- Lies between the foot of a body hoop and the floor of a small delivery vehicle, and spreads the hoop's load.
- Hoop: square aluminium tube, 30 x 30 with a 2 mm wall.
- Floor: aluminium sheet 3 thick. Its edge runs 4 outside the tube's outer face.
- On one side, square to that edge, a rail lies on the floor and butts against the tube. The other two sides are free, but for a clinch nut at the rear hoop: 11 across, it sits in the floor on the side away from the rail, with its middle 25 from the tube's face.
- Load: about 1.1 kN downward when the laden vehicle is close to tipping.
- Dry, inside the covers.
- 200 a year.

A 2 mm tube wall standing on 3 mm sheet would press along a thin square line. A plate of the same 3 mm doubles the floor there and carries the load out to a longer weld.

It measures 45 x 50. The rail lies on the floor right up to the tube, so the plate ends flush with the tube on that side and all its 15 mm of spare length goes the other way. At the rear hoop that end stops 4.5 short of the clinch nut, so its weld to the floor leaves out the middle 20, in front of the nut. Across the vehicle it reaches the floor's edge on one side and about 16 past the tube on the other, toward the middle, where the sheet has most need of support.

The material is 5052 sheet, which welds well to floor and tube. It is laser cut, with 3 mm corners, and needs no hole or fold.

The model, in CadQuery:

```python
"""Foot plate."""

import cadquery as cq

FOOT_PLATE = (45, 50, 3)

result = (
    cq.Workplane("XY")
    .box(*FOOT_PLATE, centered=(True, True, False))
    .edges("|Z")
    .fillet(3)
)
```
